We need the cross wall ahead of the caster's swivel in a small outdoor robot. It stiffens the tail and holds the front end of a shelf that steadies the swivel pin. The shelf can push on it with 65 N in any level direction.

Measure from the centre line and the floor's top face. The floor is 2 mm thick, with slots at 25 to 35 mm each side. The deck's underside is at 63 mm. The corner walls close in rearward at 45°; at this wall's rear face their inner faces are 76.2 mm from the centre. They have slots from 23 to 38 mm high. Beams 7 mm square line their top inner edges, from 56 mm up. The shelf's end tab is 16 mm wide and lies from 44 to 46 mm high. A 30 mm fan, centred 25 mm left and 27 mm up, and a switch, 28 mm right and 29 mm up, sit behind and need air and leads. Quantity: one a year.

Laser-cut 2 mm plywood suits a wall that is glued into its neighbours: it comes off the machine with its tabs and slots.

The corner walls converge, so I size the panel for its rear face, where the space is narrowest: 76.2 mm each side. Its square-cut edges then go in without bevelling. Above 55.8 mm it steps in to 66 mm each side to pass the beams. Side tabs go through the corner walls and two feet through the floor, so the shelf's 65 N reaches three panels through wood as well as glue.

The shelf's slot is 16.2 × 2.2 mm. Two 30 mm holes, 28 mm each side of the centre, pass the air and the switch leads. They leave a 26 mm web in the middle and about 10 mm of wood to the corners of the shelf's slot, where the load enters.

The model, in FreeCAD:

```python
"""Caster bulkhead, drawn flat: x across from the centre line, y up from the ground. The floor's top face is at y = 106."""

import math
import FreeCAD as App
import Part
from FreeCAD import Vector

PLY, BEAM, PLAY = 2, 7, 0.2  # aircraft plywood, spruce, play of a tab in its slot
KNEE = 188
HALF = 150
FLOOR_Z = 104
DECK_Z = 171
ON_FLOOR = FLOOR_Z + PLY
UNDER_DECK = DECK_Z - PLY
BEAM_Z = UNDER_DECK - BEAM
SIDES = (-1, 1)
CASTER_WALL_X, CASTER_TAB_Z, CASTER_FEET = 257, (129, 144), [(-35, -25), (25, 35)]
SHELF_Z = 150
SHELF_TAB = 8
SWITCH = (28, 135)
REAR_FAN = 30


def patch(u0, u1, v0, v1):
    """A rectangle from edge to edge, as thick as the plywood."""
    return Part.makeBox(u1 - u0, v1 - v0, PLY, Vector(u0, v0, 0))


def slot(u0, u1, v0, v1):
    """The slot or notch for a tab of that size."""
    return patch(min(u0, u1) - PLAY / 2, max(u0, u1) + PLAY / 2, min(v0, v1) - PLAY / 2, max(v0, v1) + PLAY / 2)


def holes(d, points):
    return [Part.makeCylinder(d / 2, PLY, Vector(x, y, 0)) for x, y in points]


outer = HALF - (CASTER_WALL_X + PLY - KNEE)
inner, clear = outer - PLY * math.sqrt(2), outer - (PLY + BEAM) * math.sqrt(2) - PLAY

wall = patch(-inner, inner, ON_FLOOR, BEAM_Z - PLAY)
tabs = [
    patch(-clear, clear, ON_FLOOR, UNDER_DECK),
    patch(-outer - PLY, outer + PLY, *CASTER_TAB_Z),
]
for foot in CASTER_FEET:
    tabs.append(patch(*foot, FLOOR_Z, ON_FLOOR))
wall = wall.multiFuse(tabs).removeSplitter()

wall = wall.cut(slot(-SHELF_TAB, SHELF_TAB, SHELF_Z, SHELF_Z + PLY))
for hole in holes(REAR_FAN, [(s * SWITCH[0], SWITCH[1]) for s in SIDES]):  # air and switch leads
    wall = wall.cut(hole)

result = wall
Part.show(result)
```
